This piece turns a small gearmotor's rotation into the slow tilt of a camera head, and must hold the head when the motor is off. Its upright axis passes 25.6 mm from the centre of an acetal sector of module 0.8, 50 teeth to the full circle and 20 degrees pressure angle; taking the sector's centre height as datum, the motor's 3 mm D-shaft comes down to 5 mm above it, fixed pads 11.6 mm above it take upward thrust, and a greased plastic post 6 mm below it takes downward thrust and has a guide hole 4.2 mm wide and 2.3 mm deep. Thrust reaches 30 N at about 120 rpm, a deck with a 13.9 mm hole is lowered over the piece, and 20,000 are needed a year.

Holding without power means a small lead angle, so the thread has a single start. The sector's pitch radius is 20 mm, which leaves a pitch diameter of 11.2 mm. With a lead of 2.51 mm the angle is atan(2.51 / 35.2) = 4.1 degrees, and ordinary friction should lock it.

Free-cutting brass turns quickly and runs well against acetal. Journal, thread and hub are cut in one chucking, so they are true to each other, and the bore follows from the other end.

The thread is 12 mm long and 12.8 mm across. Both ends are chamfered by 2 mm, to below the root, so the thread runs out without a feather edge. The lower end face bears on the post, with a journal 4 mm across and 2 mm long in the hole. The hub ends 0.2 mm under the pads. An M2 set screw in it bears on the shaft's flat.

The model, in FreeCAD:

```python
"""Worm. Single start, right hand; origin in the middle of the thread."""

import math
import FreeCAD as App
import Part
from FreeCAD import Vector

MODULE = 0.8
PRESSURE_ANGLE = 20
WORM_PITCH_D = 11.2
WORM_L = 12
WORM_HUB = 5.4
WORM_PIN = 2


def rod(start, way, d, length):
    return Part.makeCylinder(d / 2, length, Vector(*start), Vector(*way))


def holes(shape, places, d, z0, z1):
    for x, y in places:
        shape = shape.cut(rod((x, y, z0), (0, 0, 1), d, z1 - z0))
    return shape


WORM_LEAD, WORM_ROOT_D, WORM_D = math.pi * MODULE, WORM_PITCH_D - 2.5 * MODULE, WORM_PITCH_D + 2 * MODULE
WORM_HUB_D, WORM_PIN_D, WORM_BORE, WORM_GRUB = 8.8, 4, (3, 7.5), 2   # the bore is reamed for the N20's D-shaft
WORM_CHAMFER = (WORM_D - WORM_HUB_D) / 2                             # to below the root, so that the thread runs out without a feather edge


def worm_gap(d):
    """Width of the worm's groove at a diameter, backlash included."""
    return WORM_LEAD / 2 + 0.04 + (d - WORM_PITCH_D) * math.tan(math.radians(PRESSURE_ANGLE))


top = WORM_L / 2 + WORM_HUB

flank = [(d / 2, -worm_gap(d) / 2) for d in (WORM_ROOT_D, WORM_D + 0.6)]
points = [Vector(r, 0, z) for r, z in flank] + [Vector(r, 0, -z) for r, z in flank[::-1]]
profile = Part.makePolygon(points + points[:1])
helix = Part.makeHelix(WORM_LEAD, WORM_LEAD, WORM_PITCH_D / 2).Edges[0]
path = Part.Wire([helix.translated(Vector(0, 0, turn * WORM_LEAD)) for turn in range(6)])
groove = path.makePipeShell([profile], True, True)
if groove.Volume < 0:
    groove.reverse()
groove.rotate(Vector(0, 0, 0), Vector(0, 0, 1), -90)
groove.translate(Vector(0, 0, -3 * WORM_LEAD))

worm = Part.makeCylinder(WORM_D / 2, WORM_L, Vector(0, 0, -WORM_L / 2))
worm.rotate(Vector(0, 0, 0), Vector(0, 0, 1), 37)
worm = worm.makeChamfer(WORM_CHAMFER, [e for e in worm.Edges if isinstance(e.Curve, Part.Circle)])
worm = worm.cut(groove)
worm = worm.fuse(rod((0, 0, WORM_L / 2 - 1), (0, 0, 1), WORM_HUB_D, WORM_HUB + 1))
worm = worm.fuse(rod((0, 0, -WORM_L / 2), (0, 0, -1), WORM_PIN_D, WORM_PIN)).removeSplitter()
worm = holes(worm, [(0, 0)], WORM_BORE[0], top - WORM_BORE[1], top)
worm = holes(worm, [(0, 0)], 2.9, top - WORM_BORE[1] - 1, top)
worm = worm.cut(rod((0, 0, top - WORM_GRUB), (0, 1, 0), 2, 6))   # M2 set screw

result = worm
Part.show(result)
```
